Packs leave a hot-air tunnel through an open mouth. Something must hold the air back and let them out.

Take the deck under the mouth's middle as datum. The mouth is 208 wide and 149 high, in a flat wall. Packs ride on rollers whose tops are at z = -5. They are up to 160 wide and 120 high, and move outward. The lightest weighs 0.2 kg and is pushed with only about 1 N. After each pack the mouth must close by itself.

The part hangs on the outside of the wall under a clamping strip 334 long and 15 high, centred at z = 178, with M4 screws at x = ±112. Below the strip it is free to swing outward. The air is at up to 200 °C, and film that is still soft brushes past. We make 300 tunnels a year, each with one outlet.

With 1 N to push it, the curtain must be light and limp, and hot film mustn't stick to it. Silicone on glass cloth, 0.5 mm thick, does this at 200 °C. The whole sheet weighs about 0.4 N, and that weight also closes it.

It is 330 × 188 mm, so it overlaps the mouth by 61 mm at each side and 40 mm at the top. Its lower edge hangs 1 mm above the deck.

Three slits, 2 mm wide, divide the lower part. Those at x = ±89 reach up to z = 88, the middle one to 102. A low pack lifts only the two middle flaps, which together are wider than the widest pack, while the outer parts keep the sides shut. A taller pack bends the sheet above the slits as well.

The slits end round, so they don't tear further. A steel-rule die cuts outline, slits and the two 4.5 mm screw holes in one stroke.

The part in CadQuery (millimetres):

```python
"""Curtain."""

import cadquery as cq

BRIGHT = 1
CLEAR = {4: 4.5, 5: 5.5, 6: 6.6, 8: 9, 10: 11}  # clearance holes
CURTAIN_W, CURTAIN_H, CURTAIN_T, SLIT_W = 330, 188, 0.5, 2
FLAP_W, FLAP_H = 89, 88
SLITS = [(-FLAP_W, FLAP_H), (0, 102), (FLAP_W, FLAP_H)]
STRIP_Z = 178
STRIP_SCREWS = (-112, 112)

curtain = (
    cq.Workplane("XZ")
    .center(0, BRIGHT + CURTAIN_H / 2)
    .rect(CURTAIN_W, CURTAIN_H)
    .extrude(CURTAIN_T)
)

for x, height in SLITS:
    slit = (
        cq.Workplane("XZ")
        .center(x, 0)
        .slot2D(2 * height, SLIT_W, 90)
        .extrude(CURTAIN_T)
    )
    curtain = curtain.cut(slit)

screw_holes = (
    cq.Workplane("XZ")
    .pushPoints([(x, STRIP_Z) for x in STRIP_SCREWS])
    .circle(CLEAR[4] / 2)
    .extrude(CURTAIN_T)
)
curtain = curtain.cut(screw_holes)

result = curtain
```
